A small electric motor drives a propeller through one pair of spur gears. You have the motor's gear.

Zero is the motor's front face. Its bearing nose rises to +0.5 mm. The shaft is 1.0 mm across, knurled, and ends at +5. The mating wheel is acetal with 29 teeth, module 0.3, 20 degrees and a profile shift of -0.35, already thinned by 0.1 mm for backlash. Its axis is 6.0 mm away. It occupies +1.1 to +2.7 and floats 0.15 mm up and down. The housing's ceiling allows you up to +3.4.

The motor turns at up to 33,700 rpm and gives 0.7 mN m at full thrust, 2.3 if the propeller is blocked. The gears run dry, with some dust, in a toy aircraft that has four such drives; we build 200,000 aircraft a year.

The centre distance leaves no choice of teeth: 2 x 6.0 / 0.3 = 40 in all, so 11 here. Eleven plain teeth would be undercut. A shift of (17 - 11) / 17 = 0.35 just avoids that, and balances the wheel's -0.35, so the centres stay at 6.0 mm.

Acetal can run dry, though it wears faster against an acetal wheel than against an unlike plastic, so its life is to be tested. Moulding gives the teeth directly at 800,000 a year. A blocked propeller puts 2.3 / 1.65 = 1.4 N on a tooth. Over the wheel's 1.6 mm of face, with a form factor of about 0.3, that bends it at 1.4 / (1.6 x 0.3 x 0.3) = 10 MPa, far below acetal's strength.

The gear is 2.5 mm wide, from +0.7 to +3.2. It clears the bearing nose by 0.2 and covers the wheel throughout its float. The bore is 0.97 mm, a press fit on the knurl, with 0.9 mm of wall under the teeth. A countersink at the lower end leads the shaft in.

The model, in OpenSCAD:

```openscad
// Pinion, at its height in the aircraft: the motor's front face is at z = 20.3.

$fn = 96;
eps = 0.01;

MODULE = 0.3;
PINION_TEETH = 11;
SHIFT = 0.35;
MOTOR_SHAFT_D = 1;
PINION_Z = 21;
PINION_W = 2.5;
PINION_BORE = 0.97;

function involute(angle) = tan(angle) - angle * PI / 180;
function polar(r, angle) = r * [cos(angle), sin(angle)];

// Point at t on the smooth curve that passes p[i] at t = i
function curve(p, t, i, j) =
    i == j ? p[i]
    : ((j - t) * curve(p, t, i, j - 1) + (t - i) * curve(p, t, i + 1, j)) / (j - i);

// Involute teeth of 20 degrees, the first on +x.
module gear_outline(teeth, shift, backlash) {
    pressure = 20;
    pitch = MODULE * teeth / 2;
    base = pitch * cos(pressure);
    root = pitch - MODULE * (1.25 - shift);
    tip = pitch + MODULE * (1 + shift);
    thick = MODULE * (PI / 2 + 2 * shift * tan(pressure)) - backlash;
    half = function(r) (thick / (2 * pitch) + involute(pressure)
                        - involute(acos(min(base / r, 1)))) * 180 / PI;
    radii = [for (k = [0:4]) root + (tip - root) * k / 4];
    step = 360 / teeth;
    gap = step - 2 * half(root);

    rise = [for (r = radii) polar(r, -half(r))];
    flank = [for (t = [0:0.25:4]) curve(rise, t, 0, 4)];
    last = len(flank) - 1;
    tooth = concat(
        flank,
        [[tip, 0]],
        [for (i = [last:-1:0]) [flank[i].x, -flank[i].y]],
        [for (i = [1:5]) polar(root, half(root) + gap * i / 6)]
    );

    polygon([
        for (k = [0:teeth - 1])
            let (c = cos(k * step), s = sin(k * step))
                for (p = tooth) [c * p.x - s * p.y, s * p.x + c * p.y]
    ]);
}

module pinion() {
    sink = MOTOR_SHAFT_D / 2 + 0.1;

    translate([0, 0, PINION_Z])
        difference() {
            linear_extrude(PINION_W)
                gear_outline(PINION_TEETH, SHIFT, 0);
            translate([0, 0, -eps]) {
                cylinder(d = PINION_BORE, h = PINION_W + 2 * eps);
                // 90 degree countersink
                cylinder(r1 = sink + eps, r2 = 0, h = sink + eps);
            }
        }
}

pinion();
```
